One sheet of the stator core of a six-pole servo motor, 3000 rpm, so the flux alternates at 150 Hz. The core is 90 mm long. Datum: the shaft axis, y up.

- Rotor: 103.6 mm outside, with a running gap of 0.7 mm. It puts about 0.37 T into the gap.
- Winding: 18 coils, one side to a slot. Each side is 68 wires of 1.06 mm, which go in through the slot's mouth a few at a time; liner and wedge share the slot.
- Housing: an aluminium bore of 165 mm, which must still grip the core when both are 80 K warmer.
- A flat tube for leads, 6 by 2.6 mm, runs along the core between sheets and housing, centred at x 0, y 80.2.
- The sheets must be insulated from each other.
- About 1.1 million sheets a year.

A million sheets a year pay for a progressive die, and at 150 Hz a 0.5 mm sheet of M400-50A keeps the iron loss modest. The sheets come with an insulating coat.

Eighteen coils with one side to a slot make 36 slots, round a bore of 105 mm. The teeth have parallel sides, 3.4 mm wide. They gather the flux of a 9.16 mm pitch: 0.37 x 9.16 / 3.4 = 1.0 T, well below saturation. The slot has a round bottom and about 147 mm² of area. The copper takes 60 of that, which leaves room for liner, wedge and the gaps between wires. The mouth is 2.4 mm wide and passes two wires side by side.

The outside is 165.26 mm. Heat takes 11.5e-6 x 165 x 80 = 0.15 mm of the grip, and 0.11 remains.

The groove for the tube is 6.2 mm wide and lies behind a tooth, where the yoke is deepest.

The part in CadQuery (millimetres):

```python
"""Stator lamination."""

from math import cos, radians, sin, tan
import cadquery as cq

STATOR_D = 165
LAMINATION_T = 0.5
STATOR_BORE = 105
SLOTS = 36
SLOT_PITCH = 360 / SLOTS
TOOTH_W, SLOT_MOUTH, SLOT_R0, SLOT_R1 = 3.4, 2.4, 53.5, 69.5  # 1.0 T in the teeth, 0.75 T in the yoke
SLOT_END_R = SLOT_R1 * sin(radians(SLOT_PITCH / 2)) - TOOTH_W / 2
STATOR_SHRINK = 0.26  # the hot housing gives up 0.15 of it; 80 MPa in its wall when cold
DUCT_W = 6
DUCT_H = 2.6
DUCT_R = 80.2
DUCT_PLAY = 0.1
DUCT_GROOVE_W, DUCT_GROOVE_R = DUCT_W + 2 * DUCT_PLAY, DUCT_R - DUCT_H / 2 - DUCT_PLAY


def polar(radius, angle):
    return radius * cos(radians(angle)), radius * sin(radians(angle))


def slot_flank(inset, x):
    """Half the width of a slot at x, less inset; the teeth have parallel sides."""
    half = radians(SLOT_PITCH / 2)
    return x * tan(half) - (TOOTH_W / 2 + inset) / cos(half)


def slot_shape(inset, start):
    """A round-bottomed slot along x from start outward."""
    radius = SLOT_END_R - inset
    dx, y = polar(radius, 90 + SLOT_PITCH / 2)
    return (
        cq.Workplane("XY")
        .moveTo(SLOT_R1 + dx, y)
        .lineTo(start, slot_flank(inset, start))
        .lineTo(start, -slot_flank(inset, start))
        .lineTo(SLOT_R1 + dx, -y)
        .threePointArc((SLOT_R1 + radius, 0), (SLOT_R1 + dx, y))
        .close()
    )


slot = slot_shape(0, SLOT_R0).extrude(LAMINATION_T).val()
slots = (
    cq.Workplane("XY")
    .polarArray(0, SLOT_PITCH / 2, 360, SLOTS)
    .eachpoint(lambda loc: slot.moved(loc))
)

duct_groove = (
    cq.Workplane("XY")
    .box(DUCT_GROOVE_W, 2 * DUCT_H, LAMINATION_T, centered=(True, False, False))
    .edges("|Z")
    .fillet(1)
    .translate((0, DUCT_GROOVE_R, 0))
)

lamination = (
    cq.Workplane("XY")
    .circle((STATOR_D + STATOR_SHRINK) / 2)
    .circle(STATOR_BORE / 2)
    .extrude(LAMINATION_T)
    .cut(slots)
    .cut(duct_groove)
)

mouths = (
    cq.Workplane("XY")
    .polarArray(SLOT_R0, SLOT_PITCH / 2, 360, SLOTS)
    .rect(4, SLOT_MOUTH)
    .extrude(LAMINATION_T)
)

result = lamination.cut(mouths)
```
